Close the underside of a toy robot's hollow foot, and hold its rollers in place. Lengths run back from the front axle, widths from the foot's middle line, heights from the floor.

- Foot: its lower rim is at 0.86 mm. The outline has corners (±15.5, −20), (±21.6, −3), (±21.6, 46) and (±17, 66.5), with walls 1.8 mm thick inside it. In the middle of the toe a hollow strip, 12.4 mm wide, stands out to −21.2 mm, with walls as thick.
- Rollers: 12 mm across and 14 mm wide, at 0 and 42 mm, on loose steel axles 2 × 20 mm at height 6 mm.
- Pawls: 2 mm pins, 19.2 mm over their ends, 9.5 mm behind each axle at the same height.
- The foot has cheeks at widths 7.3 to 8.6 mm. They end at axle height in half-round seats.
- Screw posts, 5.2 mm across and cored for 2.6 × 8 mm tapping screws with heads 4.9 mm across and 2.2 mm high, end at height 5.3 mm, at −11.5 and 59 mm.
- One foot may carry the whole robot, 7.2 N.
- Axles must not creep out sideways.
- 120,000 a year, for use on hard floors.

The foot already has the upper half of each axle seat, so the sole supplies the lower half. Axles and pawls are laid in from above and trapped when the foot comes down. No hole needs a side core, and the ABS piece draws straight down.

The plate is 1.8 mm thick and lies inside the foot's wall with 0.25 mm of play. At the toe, a straight front edge would leave a slot 1.4 mm long and 9 mm wide under the hollow strip. So a tongue, 8.7 mm wide at its tip, reaches 1.1 mm further forward into the strip and follows the slope of the toe. Blocks beside each roller rise to axle height and carry half-round seats for a 2.2 mm bore, for the axle and for the pawl's pin behind it. Lugs at the outer ends stand 1.2 mm above the axle's centre and leave it 0.3 mm of play at each end.

Two openings, 14.4 × 11.6 mm, let the rollers through. They clear the tyre by 0.8 mm at the top of the plate.

Two screws suffice, one at the toe and one at the heel. Their heads lie in wells, above the underside, so they do not scratch the floor. The plate clears the floor by 0.86 mm.

The part in CadQuery (millimetres):

```python
"""Sole. The origin lies on the foot's middle line, 28 mm behind the front axle and 0.66 mm above the floor; the toe points to -y."""

import math
import cadquery as cq

WALL = 1.8
DRAFT = 1.5
RIB = 1.3
FINE = 0.6  # draft of ribs, posts and bores
POST_D = 5.2
CLEAR_D = 2.9
WELL_D = 5.8
WELL_FLOOR = 1.6
SPIGOT = 1
LEG = 125
CRANK_RISE, THROW = 29, 3
STRIDE = math.degrees(math.atan(THROW / CRANK_RISE))
LIFT = LEG * (1 - math.cos(math.radians(STRIDE)))


def both(half):
    """A symmetric outline from its right half."""
    return half + [(-x, y) for x, y in reversed(half)]


def facet(p, q, r, out):
    """The plane through three points, facing toward out."""
    p, q, r = cq.Vector(p), cq.Vector(q), cq.Vector(r)
    normal = (q - p).cross(r - p)
    return cq.Plane(origin=p, normal=normal * math.copysign(1, normal.dot(cq.Vector(out))))


def trimmed(solid, planes, wall=0):
    """What lies behind all the planes."""
    for plane in planes:
        solid = solid.cut(cq.Workplane(plane).workplane(offset=-wall).rect(200, 200).extrude(50))
    return solid


def plate(outline):
    """The sole's thickness of an outline, set in by the foot's wall and a gap."""
    return (
        cq.Workplane("XY", origin=(0, 0, SOLE_Z))
        .polyline(outline).close()
        .offset2D(-(WALL + 0.25))
        .extrude(WALL, taper=4)
    )


def turned(profile, at):
    """A profile of (radius, z) revolved about the upright line through at."""
    return cq.Workplane("XZ", origin=(*at, 0)).polyline(profile).close().revolve(360, (0, 0), (0, 1))


def well(at, top, root):
    """The tower that a screw is driven down, with a socket that pilots it on the post."""
    r, rim = WELL_D / 2 + RIB, top + SPIGOT
    return turned([(0, root), (r + (rim - root) * math.tan(math.radians(FINE)), root), (r, rim), (0, rim)], at)


def well_bore(at, top):
    r = POST_D / 2 + 0.1
    profile = [
        (0, top + SPIGOT + 0.1),
        (r + 0.3, top + SPIGOT + 0.1),
        (r, top + 0.5),
        (r, top),
        (CLEAR_D / 2, top),
        (CLEAR_D / 2, top - WELL_FLOOR),
        (WELL_D / 2, top - WELL_FLOOR),
        (WELL_D / 2 + top * math.tan(math.radians(FINE)), 0),
        (0, 0),
    ]
    return turned(profile, at)


FORWARD = (0, -1, 0)
AXLE_D = 2
FOOT, SOLE_Z, AXLE_Z = both([(15.5, -48), (21.6, -31), (21.6, 18), (17, 38.5)]), 0.2, 6 - LIFT
INSTEP = [(-49.8, -5), (-44.5, 11.5)]
TOE_BEVELS = [facet((s * 15.5, -48, 0), (s * 21.6, -31, 0), (s * 13, -44.5, 11.5), (s, -1, 0)) for s in (1, -1)]
STRIP, STRIP_OUT = both([(6.2, -49.5), (9.4, -12)]), 1.03  # the hollow strip in the middle of the foot's toe, and how far it stands out from the toe's slope
ROLLERS = (-28, 14)
PAWL_GAP = 9.5
CHEEK, SOLE_SCREWS, SOLE_SCREW_Z = 7.3, [(0, -39.5), (0, 31)], 4.6


def saddles():
    """Where the roller axles and the pawls' pins lie, half in the foot and half in the sole."""
    return (
        cq.Workplane("YZ")
        .pushPoints([(y + dy, AXLE_Z) for y in ROLLERS for dy in (0, PAWL_GAP)])
        .circle(AXLE_D / 2 + 0.1)
        .extrude(10.3, both=True)
    )


def make_sole():
    """Closes the foot, and carries the rollers and pawls"""
    toe_cap = facet((0, *INSTEP[0]), (5, *INSTEP[0]), (0, *INSTEP[1]), FORWARD)
    sole = trimmed(plate(FOOT), [*TOE_BEVELS, toe_cap], WALL + 0.25)
    # The tongue that closes the toe's strip
    sole = sole.union(trimmed(plate(STRIP), [toe_cap], WALL + 0.25 - STRIP_OUT))

    cheeks = (
        cq.Workplane("XY", origin=(0, 0, SOLE_Z + 1))
        .pushPoints([(s * (CHEEK + 11.6) / 2, y + (PAWL_GAP - 0.5) / 2) for y in ROLLERS for s in (1, -1)])
        .rect(11.6 - CHEEK, PAWL_GAP + 6.5)
        .extrude(AXLE_Z - SOLE_Z - 1, taper=DRAFT)
    )
    stops = (
        cq.Workplane("XY", origin=(0, 0, AXLE_Z - 0.2))
        .pushPoints([(s * 10.9, y) for y in ROLLERS for s in (1, -1)])
        .rect(1.2, 5)
        .extrude(1.4, taper=DRAFT)
    )
    windows = (
        cq.Workplane("XY", origin=(0, 0, SOLE_Z - 0.1))
        .pushPoints([(0, y) for y in ROLLERS])
        .rect(2 * (CHEEK - 0.1), 11.6)
        .extrude(WALL + 0.2)
    )
    sole = sole.union(cheeks).union(stops).cut(windows)

    for at in SOLE_SCREWS:
        sole = sole.union(well(at, SOLE_SCREW_Z, SOLE_Z + 0.5)).cut(well_bore(at, SOLE_SCREW_Z))
    return sole.cut(saddles())


result = make_sole()
```
